- Sets the distance between the inner rings of two ball bearings in a drone's rotor motor.
- Bearings: 12 x 24 x 6, inner rings 15.8 mm outside. The housing's shoulders for the outer rings are 21 apart.
- Housing bore between the bearings: 21 mm, and it stands still.
- Shaft: 11.99 mm with a 0.5 mm chamfer. It is pushed in last, from above, when the part is already hidden between the bearings.
- An M5 screw clamps both inner rings and this part end to end; take 5 kN.
- Turns with the shaft, up to 3950 rpm.
- Yearly number: 1200.

Length is what counts: if it differs from the 21 mm between the housing's shoulders by more than the bearings' end play, the clamped inner rings load the balls sideways. I turn the spacer from 303 stainless, which machines cleanly and resists damp, and hold its 21 mm length to 0.02 mm.

The tube is 15.4 mm outside, just under the inner rings, so it can't touch the seals. Its bore is 12.2 mm. That leaves 69 mm² of section, and 5 kN gives 72 MPa.

A plain tube would drop up to 2.8 mm off centre in the housing and block the shaft. A 20.4 mm flange limits this to 0.3 mm, which the shaft's chamfer can pick up. The flange lies 2 to 4 mm from one end, clear of the outer rings, and turns free of the housing by 0.3 mm.

CAD program (CadQuery, mm):

```python
"""Bearing spacer."""

import cadquery as cq

PILOT_H = 2
STATOR_Z = 11
STATOR_H = 20
STEM_BORE = 21
STEM_TOP = STATOR_Z + STATOR_H
BEARING_W = 6
BEARING_Z = (-PILOT_H, STEM_TOP - BEARING_W)
SPACER_D, SPACER_BORE = 15.4, 12.2
SPACER_FLANGE_D, SPACER_FLANGE = STEM_BORE - 0.6, (2, 4)  # it centres the spacer until the shaft is in
SPACER_L = BEARING_Z[1] - BEARING_Z[0] - BEARING_W

flange = (
    cq.Workplane("XY")
    .workplane(offset=SPACER_FLANGE[0])
    .circle(SPACER_FLANGE_D / 2)
    .extrude(SPACER_FLANGE[1] - SPACER_FLANGE[0])
)

spacer = (
    cq.Workplane("XY")
    .circle(SPACER_D / 2)
    .extrude(SPACER_L)
    .union(flange)
    .faces(">Z")
    .workplane(origin=(0, 0, 0))
    .hole(SPACER_BORE)
)

result = spacer
```
